Under a drone's hub, four hangers carry two payload rails, and each holds its rail in a rubber grommet that needs a 14 mm hole in a 6 mm thick wall. Taking the rail's axis as datum, with x outward and z up, the hub plate's underside lies at z = 91 mm, and two M3 screws come down through its 2 mm thickness at x = −14 and −2 mm. A hard landing with the payload at one end of the rails pulls a hanger down with up to 85 N; one of the four also has a power connector, 5.5 mm wide and 12 mm high, tied to its front with its foot at z = 36 mm, and 1,200 hangers are made a year.

The grommet sets the thickness at 6 mm, so the hanger is a flat profile milled from 6061-T6 plate. Both screws go into blind M3 threads, 7.5 mm deep, in its top edge, and no separate bracket is needed.

The stem is 5.5 mm wide and stands 9.75 mm inboard of the rail. The pull bends it with 85 x 9.75 = 0.83 N m, which gives 27 MPa, or 30 with the direct pull. That is far below the alloy's yield. The stem is as wide as the connector, which one cable tie holds against it.

The top flares to 22 mm to take both screws, and a window in the flare saves weight. The eye is 20 mm across, which leaves a 3 mm wall round the grommet.

The model, in FreeCAD:

```python
"""Rail hanger. The rail's axis is z here, with x outward and y up: the brief's heights, z, are y in this program."""

import FreeCAD as App
import Part
from FreeCAD import Vector

PITCH = {2: 0.4, 2.5: 0.45, 3: 0.5}  # ISO coarse threads
SIDE_THREAD = 7.5
PLATE = 2
ARM_Z, GAP = 325, 24  # arm plane over the floor; room between the centre plates
FLOOR_Z = ARM_Z - GAP / 2
UNDER_Z = FLOOR_Z - PLATE
RAIL_Z = 220
HANGER_T = 6
HANGER_EYE = 20
HANGER_SCREWS = (-14, -2)
HANGER_H = UNDER_Z - RAIL_Z
HANGER = [(-19, HANGER_H), (-19, 78), (-12.5, 56), (-12.5, 18), (-7, 0), (5, 5), (-7, 22), (-7, 56), (3, 78), (3, HANGER_H)]
HANGER_WINDOW = [(-14, 77), (-9.3, 61), (-2, 77)]
GROMMET = (14, 16.5, 2)  # hole, flange, flange thickness
Y = Vector(0, 1, 0)


def drilled(spot, d, depth):
    return Part.makeCylinder(d / 2, depth, spot, -Y)


def tapped(spot, d, depth):
    """A blind thread, with the tap drill three pitches deeper."""
    return drilled(spot, d, depth).fuse(drilled(spot, d - PITCH[d], depth + 3 * PITCH[d]))


def prism(points):
    """The outline through the points, as thick as the hanger."""
    corners = [Vector(x, y, -HANGER_T / 2) for x, y in points]
    return Part.Face(Part.makePolygon(corners + corners[:1])).extrude(Vector(0, 0, HANGER_T))


def disc(d):
    return Part.makeCylinder(d / 2, HANGER_T, Vector(0, 0, -HANGER_T / 2))


def rounded(shape, radius):
    """The shape with its upright edges filleted."""
    upright = [e for e in shape.Edges
               if len(e.Vertexes) == 2 and abs(e.Vertexes[0].Z - e.Vertexes[1].Z) > HANGER_T / 2]
    return shape.makeFillet(radius, upright)


# The eye's seam is turned into the arm, so that it leaves no edge on the outline
eye = disc(HANGER_EYE).rotated(Vector(0, 0, 0), Vector(0, 0, 1), 135)
hanger = rounded(prism(HANGER).fuse(eye).removeSplitter(), 2.5)
hanger = hanger.cut(rounded(prism(HANGER_WINDOW), 2.1))
hanger = hanger.cut(disc(GROMMET[0]))
for x in HANGER_SCREWS:
    hanger = hanger.cut(tapped(Vector(x, HANGER_H, 0), 3, SIDE_THREAD))

result = hanger.removeSplitter()
Part.show(result)
```
